This panel closes the deck at each end of a rover, between two corner plates. Take x from the rover's middle toward that end, and y across from the centre line.

- End rail: top face from x = 315 to 345, with a slot for M4 nuts at x = 330.
- Corner plates: they begin at y = 63 on each side, and are 3.42 mm thick. The hatch lies across plates and panel, so their tops must be level.
- Hatch: its end is at x = 269, and its cut corners lie where x plus y is 305. It needs a ledge to rest on.
- At the front, a sensor stand 40 mm wide sits on the panel from x = 288 to 345, on the centre line.

A corner of the hatch can press down with 50 N. The rover works outdoors in dry weather. Four panels a year.

A level top fixes the thickness at 3.42 mm. I laser-cut the panel from 5052 aluminium sheet, then tumble and powder coat it.

Its inner edge is at x = 261, which puts 8 mm of ledge under the hatch's end. Beyond y = 36 the edge slants inward along the 297 line, to follow the hatch's cut corners with a ledge of 5.7 mm. This leaves two short points that reach 81 mm past the rail. With 50 N on the tip of one, the stress square across the point is about 31 MPa. At the rail the panel is 125 mm wide, but the load comes down one side of it: if only that half carries it, the stress there is 33 MPa. Both are far below the sheet's yield.

Two countersunk M4 screws sit at y = ±45. That is outside the sensor stand, so the stand rests on plain sheet and the screws stay within reach. The panel is the same on both sides of its centre line, and one drawing serves both ends of the rover. The sides stand back 0.3 mm for the coat.

The part in FreeCAD (millimetres):

```python
"""Deck end."""

import FreeCAD as App
import Part
from FreeCAD import Vector

PLATE = 3.42
CLEAR = {3: 3.4, 4: 4.5, 5: 5.5, 6: 6.6}  # clearance holes
SINK = {4: 9, 6: 13.5}  # countersinks for ISO 10642
FRAME_X, FRAME_Y = 345, 195  # half length, half width
RAIL_W = 30
SLOT_X = FRAME_X - RAIL_W / 2
GUSSET = 132  # corner plates reach so far along each rail
GUSSET_Y = FRAME_Y - GUSSET
SEAM = 0.3  # each deck panel stands back by this
END_SCREW_Y = 45
HATCH_X = 269
HATCH_DIAGONAL = 305
LEDGE = 8  # the hatch lies on so much of the deck


def outline(points):
    """A face through points (x, y)."""
    corners = [Vector(x, y, 0) for x, y in points]
    return Part.Face(Part.makePolygon(corners + corners[:1]))


def holes(places, diameter, depth):
    """Plain holes that run down from each place."""
    return [Part.makeCylinder(diameter / 2, depth, p - Vector(0, 0, depth)) for p in places]


def sinks(places, diameter, hole):
    """90 degree countersinks, which also serve as lead-ins."""
    depth = (diameter - hole) / 2
    return [Part.makeCone(hole / 2, diameter / 2, depth, p - Vector(0, 0, depth)) for p in places]


def on(points, z):
    return [Vector(x, y, z) for x, y in points]


OPENING = HATCH_DIAGONAL - LEDGE
END_SCREWS = [(SLOT_X, END_SCREW_Y), (SLOT_X, -END_SCREW_Y)]

side, inner = GUSSET_Y - SEAM, HATCH_X - LEDGE
half = [(FRAME_X, side), (OPENING - side, side), (inner, OPENING - inner)]
panel = outline(half + [(x, -y) for x, y in half[::-1]]).extrude(Vector(0, 0, PLATE))
panel = panel.cut(holes(on(END_SCREWS, PLATE), CLEAR[4], PLATE))
panel = panel.cut(sinks(on(END_SCREWS, PLATE), SINK[4], CLEAR[4]))

result = panel
Part.show(result)
```
